Behind the cowl of a robot's water cannon stands a 2 mm steel back sheet, 415 mm wide. It stays on the deck when the rest of the cowl slides off forward. This part joins the sheet to the deck on one side of a feed pipe, and a second one serves the other side. Take the sheet's rear face and the robot's centreline as datums. The sheet's lower edge is 3 mm above the deck, and its cut-out for the pipe reaches 60 mm from the centreline. An M6 screw enters the deck 15 mm behind the sheet and 233 mm out. The cowl's sliding flange ends 10.5 mm ahead of the sheet's rear face. It sees knocks and hose water, but no load from the jet; 200 a year.

The load is small, so what matters is a long weld line on the thin sheet and a screw that a key can reach. A flat strip does it: 3 mm S235, cut by laser, which fills the gap between deck and sheet.

It is 39.5 mm wide. It starts 9.5 mm ahead of the sheet's rear face, which keeps 1 mm from the sliding flange, and runs 30 mm behind it. The sheet therefore stands on the strip and can be welded along it. Lengthwise it runs from the pipe's cut-out to 248 mm from the centreline. That supports the sheet along its whole foot on that side and carries the strip past its edge to the screw.

One 7 mm hole takes the M6 screw with half a millimetre of play all round. The part is flat and symmetrical through its thickness, so turned over it serves the other side. The edges are tumbled so that the paint holds on them.

The model, in build123d:

```python
"""Back foot. One on each side of the feed pipe.
x runs to the rear, with the sheet's rear face at x = 335; y starts at the robot's centreline, and z half way through the strip"""

from build123d import *

LEFT, RIGHT = SIDES = (-1, 1)
DECK_T = 3
EDGE_SCREW_Y = 233
PEDESTAL_SCREWS = [(x, s * EDGE_SCREW_Y) for x in (-292, -162, 32, 226, 350) for s in SIDES] + [(-292, y) for y in (-120, 0, 120)]
FLANGE_REAR = 365
FLANGE_HALF = 248
FLANGE_SEAM = 325
FEED_D = 114.3


def pierce(places, d):
    """Cuts round holes into the sketch that is being drawn."""
    with Locations(*places):
        Circle(d / 2, mode=Mode.SUBTRACT)


def panel(xs, half, radius, mode=Mode.ADD):
    """Adds or cuts a round-cornered rectangle, symmetric about the x axis, in the sketch that is being drawn."""
    with Locations((sum(xs) / 2, 0)):
        RectangleRounded(xs[1] - xs[0], 2 * half, radius, mode=mode)


PIPE_NOTCH = FEED_D + 6  # the pedestal is only a cowl over the closed deck, and drains here

with BuildPart() as foot:
    with BuildSketch():
        with Locations((0, (PIPE_NOTCH / 2 + FLANGE_HALF) / 2)):
            panel((FLANGE_SEAM + 0.5, FLANGE_REAR), (FLANGE_HALF - PIPE_NOTCH / 2) / 2, 3)
        pierce(PEDESTAL_SCREWS, 7)
    extrude(amount=DECK_T / 2, both=True)

result = foot.part
```
